The wearer's foot rests on a steel foot plate inside his running shoe, and he can't feel a pressure point. Design the footbed between them. Heights are from the shoe's inner floor; lengths from the ankle axis.

The plate is 5 mm thick and lies on the floor. Its half width is 14 mm at 50 behind, 30 at 23 behind, 36 at 70 ahead and 20 at 140 ahead. On the outer side, from 23 behind to 70 ahead, it bends up at 12.5 mm inside radius into an upright 42.5 mm from the middle. Ahead of the bend, the plate's outer half is only 20 wide throughout. M4 threads are on the centreline, 5 and 95 ahead. The other foot's plate is the mirror image.

The shoe is about 278 mm long inside, starting 68 behind, and 98 wide at the ball. A flat 18 mm force sensor goes under the heel; its 2.5 mm lead leaves behind the upright. He weighs 85 kg. Two a year.

A foot without feeling needs a smooth bed with no hard edges, and this shape has curves on every side. Powder-printed nylon can give that without a mould, and is tough enough to flex. It is printed lying flat, so that it bends along its layers.

Square edges at the cup's rim, at the toes and beside the upright would press where he can't feel it, so the rim and the bed's upper edges are rounded by 1 mm. The lead's grooves, 4 mm wide under the heel, would press too. A soft insole of polyurethane foam, 3 mm thick and held by double-sided tape, therefore covers bed, sensor, grooves and screw heads. On the upright's side it is cut to 40 mm from the middle, where it meets the bend, and so bridges the 3.5 mm gap beside the footbed.

The plate sits in a pocket 5 mm deep, with at least 0.5 mm of room round its ends, so at heel and ball the shoe's floor carries plate and footbed alike. Between them, beside the bend, the footbed is cut to 73 mm wide and lies on the plate alone. Over most of the plate there are 5 mm of nylon, enough to sink the M4 heads. From 120 mm ahead of the ankle the top slopes down, until the bed is 3 mm thick under the toes and stays springy, since the plate ends at the ball.

A heel cup rises 16 mm above the bed, 13 above the insole, and keeps the foot from sliding. Its wall is 3 mm thick, which leaves 1 mm between the rim's two rounded edges. The outline, about 265 × 92 mm, slips into the shoe.

The pocket, the clearance for the bend and the lead's groove are cut on both sides, so one part fits either foot. The groove is 3 mm deep and hides the lead under the heel.

The part in CadQuery (millimetres):

```python
"""Shoe insert."""

import math
import cadquery as cq

RIGHT = -1
CLEAR = {3: 3.4, 4: 4.5, 5: 5.5, 6: 6.6, 8: 9}
SINK = {4: 9, 5: 11.2, 6: 13.5}  # countersinks for ISO 10642
LEAD_GROOVE = (4, 3)  # width and depth of the groove for the heel sensor's lead
STIRRUP_T = 5
STIRRUP_W = 46
STIRRUP_R = 12.5
STIRRUP_BEND = (STIRRUP_W / 2, -70)  # where the upright meets the foot plate, from behind the ankle to ahead of it
FOOT_PLATE = [(14, 50), (30, STIRRUP_BEND[0]), (36, STIRRUP_BEND[1]), (20, -140)]  # its inner edge from heel to ball
ANKLE_ROOM = 42.5  # from the foot's middle to the stirrup: half an ankle of 75, and 5 of air
SOLE_T = 22
INSERT_T, TOE_T, INSERT_LAST = 5, 3, (71, -213, 46, 52)  # the footbed over the foot plate and under the toes; its outline
INSERT_SCREWS = [(0, -5), (0, -95)]
EDGE_R = 1  # on the cup's rim and the bed's upper edges
HEEL_WAY = [(0, 14), (42, 29)]


def sided(spots, *sides):
    """Places on the left leg, as they lie on the given sides."""
    return [(side * x, y) for side in sides for x, y in spots]


def channel(way, wide, z, deep):
    """Slots from each point of a way to the next."""
    slots = cq.Workplane("XY")
    for a, b in zip(way, way[1:]):
        middle = ((a[0] + b[0]) / 2, (a[1] + b[1]) / 2, z)
        angle = math.degrees(math.atan2(b[1] - a[1], b[0] - a[0]))
        slot = cq.Workplane("XY", origin=middle).slot2D(math.dist(a, b) + wide, wide, angle).extrude(-deep)
        slots = slots.union(slot)
    return slots


def symmetric(*points):
    """An outline from its right half."""
    return [*points, *[(-x, y) for x, y in reversed(points) if x]]


def last(z, heel, toe, back, ball, inset=0, toe_inset=0):
    """The foot's outline at one height: x across, y back."""
    heel, toe = heel - inset, toe + inset + toe_inset
    side = [(0.74 * back, heel - 14), (back, heel - 45), (back * 0.75 + ball * 0.25, (heel - 45) * 0.62 + toe * 0.38),
            (ball, heel * 0.27 + toe * 0.73), (0.68 * ball, heel * 0.075 + toe * 0.925)]
    points = symmetric((0, heel), *[(x - inset, y) for x, y in side], (0, toe))
    return cq.Workplane("XY", origin=(0, 0, z)).spline(points, periodic=True, makeWire=True)


BEND_Z = SOLE_T + STIRRUP_T + STIRRUP_R
INSERT_TOP = SOLE_T + STIRRUP_T + INSERT_T


def heel_cup():
    """A wall round the heel with a rounded rim, which slopes down at both ends; it stands 0.5 out of the bed's outline."""
    side = (
        cq.Workplane("YZ", origin=(-70, 0, 0))
        .polyline([(22, 15), (47.2, 48), (80, 48), (80, 15)])
        .close()
        .extrude(140)
        .edges("|X")
        .edges(cq.selectors.NearestToPointSelector((0, 47.2, 48)))
        .fillet(10)
    )
    return (
        last(SOLE_T, *INSERT_LAST, 5.5, 8)
        .extrude(30)
        .cut(last(SOLE_T, *INSERT_LAST, 8.5, 8).extrude(30))
        .intersect(side)
        .edges()
        .filter(lambda e: e.geomType() != "LINE" and e.Center().z > SOLE_T + 1)  # the straight ones only run across the wall
        .fillet(EDGE_R)
    )


def make_shoe_insert():
    """Footbed on either stirrup's foot plate, with a heel cup; it is thin and springy under the toes.

    z = 0 is the ground, 22 below the shoe's inner floor; y points back from the ankle axis.
    A foam insole 3 thick covers the bed, the grooves and the screw heads.
    """
    ball = FOOT_PLATE[-1][1]
    above = (
        cq.Workplane("YZ", origin=(-70, 0, 0))
        .polyline([(-250, SOLE_T + TOE_T), (ball - 35, SOLE_T + TOE_T), (ball + 20, INSERT_TOP), (90, INSERT_TOP), (90, 49), (-250, 49)])
        .close()
        .extrude(140)
        .edges("|X")
        .edges(cq.selectors.BoxSelector((-1, -200, 0), (1, 0, 40)))
        .fillet(20)  # no crease across the bed
    )
    plate = (  # the foot plate's bed
        cq.Workplane("XY", origin=(0, 0, SOLE_T))
        .polyline(symmetric(*[(x + 0.5, y + math.copysign(0.5, y)) for x, y in reversed(FOOT_PLATE)]))
        .close()
        .extrude(STIRRUP_T)
    )
    bend_length = STIRRUP_BEND[0] - STIRRUP_BEND[1] + 2
    bend = (  # and the bend's
        cq.Workplane("XZ", origin=(0, STIRRUP_BEND[0] + 1, BEND_Z))
        .rect(4 * ANKLE_ROOM, 4 * STIRRUP_R)
        .slot2D(2 * ANKLE_ROOM - 1, 2 * STIRRUP_R)
        .extrude(bend_length)
        .pushPoints([(ANKLE_ROOM, 0), (-ANKLE_ROOM, 0)])
        .rect(12, 4 * STIRRUP_R)
        .extrude(bend_length)
    )
    footbed = last(SOLE_T, *INSERT_LAST, 6, 8).extrude(26).cut(above).cut(plate).cut(bend)
    footbed = (
        footbed.faces()
        .filter(lambda f: f.normalAt().z > 0.9)
        .edges()
        # not the lines across the bed, where it starts and ends its slope
        .filter(lambda e: not (e.geomType() == "LINE" and abs(e.Center().x) < 5))
        .fillet(EDGE_R)
    )
    return (
        footbed.union(heel_cup())
        .cut(channel(sided(HEEL_WAY[1:], RIGHT) + HEEL_WAY, LEAD_GROOVE[0], INSERT_TOP + 1, LEAD_GROOVE[1] + 1))
        .copyWorkplane(cq.Workplane("XY", origin=(0, 0, INSERT_TOP)))
        .pushPoints(INSERT_SCREWS)
        .cskHole(CLEAR[4], SINK[4], 90)
    )


result = make_shoe_insert()
```
